- The floor on which a casualty or cargo rides in a tracked carrier, with places for lashing straps 50 mm wide.
- Datum: rear edge, middle line, tops of the supporting tubes.
- Four tubes, 40 mm wide, run lengthwise at ±91 and ±281 mm. Track frames limit the width at ±328 mm.
- M6 threads at ±288 mm across, at 22, 282, 352, 508, 602, 812, 1,017 and 1,237 mm. Housing feet share all but the last pair.
- Drive chains pass upward at ±307 to ±324 mm, between 70 and 177 mm.
- Cables with an 18 mm grommet pass at 612 mm, ±315 mm.
- A folded end rail lies on the tubes from 1,258 mm forward. As it folds, its stays, at ±311 to ±314 mm, reach back to 1,240 mm and dip below the tubes' tops.
- Load: 300 kg, or a kneeling rescuer's 1 kN on one spot.
- Mud and hosing; low mass matters. 300 a year.

With tubes below, the widest free span is 150 mm, so a flat sheet will do. I take 4 mm aluminium 5052-H32, laser-cut and powder-coated. The 1 kN knee load on a 200 mm wide strip gives 1,000 x 150 / 4 / 533 = 70 MPa. The sheet weighs about 8.7 kg, roughly a third of the same sheet in steel.

It is 1,256 x 653 mm and ends 2 mm short of the folded rail, because its holes let it sit up to 1 mm off its place. Even then, two side notches, from 61 to 183 mm, let the chains through with at least 5 mm at each end and 1.5 mm at the side. The front corners are cut back by 24 mm, because the stays dip below the deck's top face while the rail folds.

Eight slots of 56 x 12 mm take the straps. They lie at ±235 mm, between the tubes, so a strap can pass through. Square laser-cut edges can cut a loaded strap, so the slots' edges are rounded by 1.5 mm, top and bottom, before coating. Sixteen 8 mm holes take the M6 screws, and two of 18 mm, 2.5 mm from the sheet's sides, take the grommets.

A welded frame this wide can easily be 1 mm out. A 655 mm sheet would have only 0.5 mm of play to each track frame, and 6.6 mm holes would give the screws 0.3 mm, so the sheet might not drop in or meet its threads. At 653 mm it has 1.5 mm to each track frame, and the 8 mm holes give the screws 1 mm. The front pair of screws, which hold no housing foot, get washers 18 mm across: with the screw 1 mm off centre, a 10.5 mm button head would overlap the hole's rim by only 0.25 mm on one side.

The part in build123d (millimetres):

```python
"""Deck. X points forward and z up from the tops of the tubes; the rear edge is at x = -712."""

from build123d import *

LEFT, RIGHT = 1, -1
SIDES = (LEFT, RIGHT)
BOTH = (1, -1)
HALF_WIDTH = 538
TRACK_Y = 433
FENDER_W = 2 * (HALF_WIDTH - TRACK_Y)
BAY_Y = HALF_WIDTH - FENDER_W  # inner face of the track frame
DECK_T, DECK_FRONT, DECK_CORNER = 4, 544, 24
DECK_PLAY = 1.5  # to each track frame, since the welded frame can be 1 out
DECK_NOTCH_X = (-651, -529)  # for the chains
STRAP_SLOT, STRAP_X, STRAP_Y = (56, 12), (-560, -220, 120, 400), 235
STRAP_EDGE = 1.5  # radius of the slots' edges, which would cut a strap if they were square
SHEET = 1.5
COVER_IN = 303
FOOT_SCREW_Y = 288
COVER_REAR = -712
FOOT_SCREW_X = (-690, -430, -360, -204, -110, 100, 305)
DECK_SCREW_X = 525
BUS_HOLE = 18
CABLE_Y, BUS_X = 315, -100
SCREW_HOLE = 8  # gives the M6 screws 1 of play; the front pair have washers 18 across


def grid(centre, pitch):
    return [(centre[0] + i * pitch[0] / 2, centre[1] + j * pitch[1] / 2) for i in (BOTH if pitch[0] else (0,)) for j in (BOTH if pitch[1] else (0,))]


GROMMETS = [(BUS_X, side * CABLE_Y) for side in SIDES]

with BuildPart() as deck:
    with BuildSketch():
        with Locations(((COVER_REAR + DECK_FRONT) / 2, 0)):
            RectangleRounded(DECK_FRONT - COVER_REAR, 2 * (BAY_Y - DECK_PLAY), 5)
        with Locations(*grid((sum(DECK_NOTCH_X) / 2, 0), (0, 2 * BAY_Y))):
            RectangleRounded(DECK_NOTCH_X[1] - DECK_NOTCH_X[0], 2 * (BAY_Y - COVER_IN - SHEET), 3, mode=Mode.SUBTRACT)
        with Locations(*grid((DECK_FRONT, 0), (0, 2 * BAY_Y))):
            RectangleRounded(2 * DECK_CORNER, 2 * (BAY_Y - COVER_IN - SHEET), 3, mode=Mode.SUBTRACT)  # room for the folded stays
        with Locations(*[(x, side * FOOT_SCREW_Y) for x in (*FOOT_SCREW_X, DECK_SCREW_X) for side in SIDES]):
            Circle(SCREW_HOLE / 2, mode=Mode.SUBTRACT)
        with Locations(*[(x, side * STRAP_Y) for x in STRAP_X for side in SIDES]):
            SlotOverall(*STRAP_SLOT, mode=Mode.SUBTRACT)
        with Locations(*GROMMETS):
            Circle(BUS_HOLE / 2, mode=Mode.SUBTRACT)
    extrude(amount=DECK_T)
    rims = [rim for face in deck.faces().filter_by(Axis.Z) for rim in face.inner_wires() if rim.length > 2 * STRAP_SLOT[0]]  # only the strap slots' are so long
    fillet([edge for rim in rims for edge in rim.edges()], STRAP_EDGE)

result = deck.part
```
